The deck of a guided vehicle is screwed down all round inside a welded steel skirt. At each end, something must support the deck's edge and take its screws.

Measure from the skirt's inner end face and the vehicle's centre line.

- Skirt inside: 546 mm wide, corner radius 48 mm, 2 mm sheet.
- Deck: 3 mm steel, lying on this piece, its edge 1 mm from the skirt.
- Four M4 countersunk screws, 8 mm long: two are 10 mm in, at 100 mm either side; two are 23.25 mm in, at 249.75 mm either side.
- Along the sides, separate ledges take over 48 mm from the end.
- The payload goes through beams elsewhere; this piece sees only the deck's edge and the screws.
- The deck comes off for service. 400 a year.

One flat piece can follow the end and both corners, which saves two joints and keeps all four screws in one plane. It is a band 22 mm wide, with a 48 mm outer radius to fit the skirt and 26 mm inside. It stops where the side ledges begin. The straight screws lie 12 mm from its inner edge, and the corner ones 9.

Thickness comes from the thread. In 4 mm plate an M4 has nearly six turns, enough for a screw that only holds a deck edge, so no separate nuts are needed.

The plate is S235, laser-cut, and welded to the skirt from below so that the top stays flat for the deck. A thin skirt moves when it is welded. The four holes are therefore drilled and tapped afterwards, to suit the deck's pattern, and coating follows with the skirt.

The model, in CadQuery:

```python
"""End ledge. x = 0 is the vehicle's middle, so the skirt's inner end face is at x = 398; y = 0 is the centre line and z = 0 the underside."""

import math
import cadquery as cq

SKIN = 2
LEDGE_T = 4
LENGTH, WIDTH, CORNER_R = 800, 550, 50
LEDGE_W = 22
EDGE_IN = 12
CORNER_SCREW_R = 35
END_SCREW_Y = 100
CORNER_X, CORNER_Y = LENGTH / 2 - CORNER_R, WIDTH / 2 - CORNER_R
END_LEDGE_HOLES = [(LENGTH / 2 - EDGE_IN, s * END_SCREW_Y) for s in (-1, 1)] + [(CORNER_X + CORNER_SCREW_R / math.sqrt(2), s * (CORNER_Y + CORNER_SCREW_R / math.sqrt(2))) for s in (-1, 1)]


def body_outline(inset, height):
    """A plate that follows the body's outline, inset from it."""
    return (
        cq.Workplane("XY")
        .rect(LENGTH - 2 * inset, WIDTH - 2 * inset)
        .extrude(height)
        .edges("|Z")
        .fillet(CORNER_R - inset)
    )


def body_band(inset, t, height):
    """A band that follows the body's outline, t thick."""
    return body_outline(inset, height).cut(body_outline(inset + t, height))


ledge = (
    body_band(SKIN, LEDGE_W, LEDGE_T)
    .cut(
        cq.Workplane("XY", origin=(-LENGTH, 0, 0))
        .box(LENGTH + CORNER_X, WIDTH, LEDGE_T, centered=(False, True, False))
    )
    .faces(">Z")
    .workplane(origin=(0, 0, LEDGE_T))
    .pushPoints(END_LEDGE_HOLES)
    .hole(4)
)

result = ledge
```
